Under the casing of a five-stage vacuum pump, one flat metal cover shuts five gas chambers that lie in a row. Design the seal between casing and cover.

Datum: one end of the seal's seat, on its long centre line; mm.

- Seat in the casing: 224 long, 58 wide, corners R12, sunk 1.6. The cover is screwed down until it meets the casing round the seat.
- The chambers open into the seat's floor with R3 corners. Four are 40 wide, at 7 to 61, 67.5 to 110, 116.5 to 153 and 159.5 to 193; the last is 32 wide, at 200.5 to 211.5.
- Cooling fins on the cover stand up into the second, third and fourth chambers, within 13.5 of the centre line.
- Keep air out, and keep each chamber's gas from the next. Differences reach 1 bar.
- Air, nitrogen and water vapour, near 100 °C, two years between overhauls.
- 1,500 pumps a year, one seal each.

Five chambers in a row could have five separate seals, but the lands between them are only 6.5 to 7.5 mm wide. One flat gasket shaped like a ladder does it all: its rim keeps the air out, and its four rungs part the chambers.

It is cut from 2 mm fluoroelastomer sheet, which stands the heat and the water vapour. A steel-rule die cuts outline and windows at one stroke, and is cheap enough for 1,500 a year.

The seat is 1.6 mm deep, so the rubber is squeezed by 0.4 / 2 = 20% when the cover meets the casing. The metal faces set that squeeze, not the screws' torque. Squeezed rubber spreads sideways, so the outline is 223 x 57 mm, 0.5 mm inside the seat all round.

The windows match the first four openings and stand back round the last, and rubber that bulges inward stays clear of the fins. The long sides keep 8.5 mm of rim.

CAD program (build123d, mm):

```python
"""Cooler gasket. The brief's datum, the end of the seat, is at x = 42 here; the face toward the cover is at z = 0."""

from build123d import *

CUT = Mode.SUBTRACT
STAGE_W, PARTITION, TRANSFER = (50, 27, 21, 18, 16), 6, 10
CASING_X = (36, 272)
STAGES = [(x := CASING_X[0] + sum(STAGE_W[:i]) + i * (2 * PARTITION + TRANSFER), x + w) for i, w in enumerate(STAGE_W)]
TRANSFERS = [(end + PARTITION, end + PARTITION + TRANSFER) for _, end in STAGES[:-1]]
STOCK = 2.5
CAST_R = 3
GALLERY_HALF = 20
GALLERY_LAP = 1
FIRST_PORT_X = 50
PORTS = [(max(a + STOCK, FIRST_PORT_X), b - STOCK) for a, b in STAGES]
GALLERY_SPANS = {1: [(slot[0], port[1]) for slot, port in zip(TRANSFERS, PORTS[1:])], -1: [(port[0], slot[1]) for slot, port in zip(TRANSFERS, PORTS)]}  # above, below
GASKET_SEAT = (224, 58)
GASKET_R = 12
GASKET_T = 2
GASKET_PLAY = 0.5


def about(middle, size):
    return middle - size / 2, middle + size / 2


def block(xs, ys, zs, r=0, along="z", mode=Mode.ADD):
    """A pad or pocket between limits, its corners rounded about one axis."""
    plane, us, vs, ws = {"x": (Plane.YZ, ys, zs, xs), "y": (Plane.ZX, zs, xs, ys), "z": (Plane.XY, xs, ys, zs)}[along]
    with BuildSketch(plane.offset(min(ws)), mode=Mode.PRIVATE) as outline:
        with Locations((sum(us) / 2, sum(vs) / 2)):
            Rectangle(abs(us[1] - us[0]), abs(vs[1] - vs[0]))
        if r:
            fillet(outline.vertices(), r)
    extrude(outline.sketch, abs(ws[1] - ws[0]), dir=plane.z_dir, mode=mode)


GASKET_OUTLINE = (about(sum(CASING_X) / 2, GASKET_SEAT[0] - 2 * GASKET_PLAY), about(0, GASKET_SEAT[1] - 2 * GASKET_PLAY), GASKET_R - GASKET_PLAY)
GASKET_WINDOWS = {side: [((a - GALLERY_LAP, b + GALLERY_LAP), (-GALLERY_HALF, GALLERY_HALF), CAST_R) for a, b in (port, *GALLERY_SPANS[side])]
                  for side, port in ((1, PORTS[0]), (-1, PORTS[-1]))}
side = -1

xs, ys, r = GASKET_OUTLINE
with BuildPart() as gasket:
    block(xs, ys, (0, GASKET_T), r)
    for xs, ys, r in GASKET_WINDOWS[side]:
        block(xs, ys, (0, GASKET_T), r, mode=CUT)

result = gasket.part
```
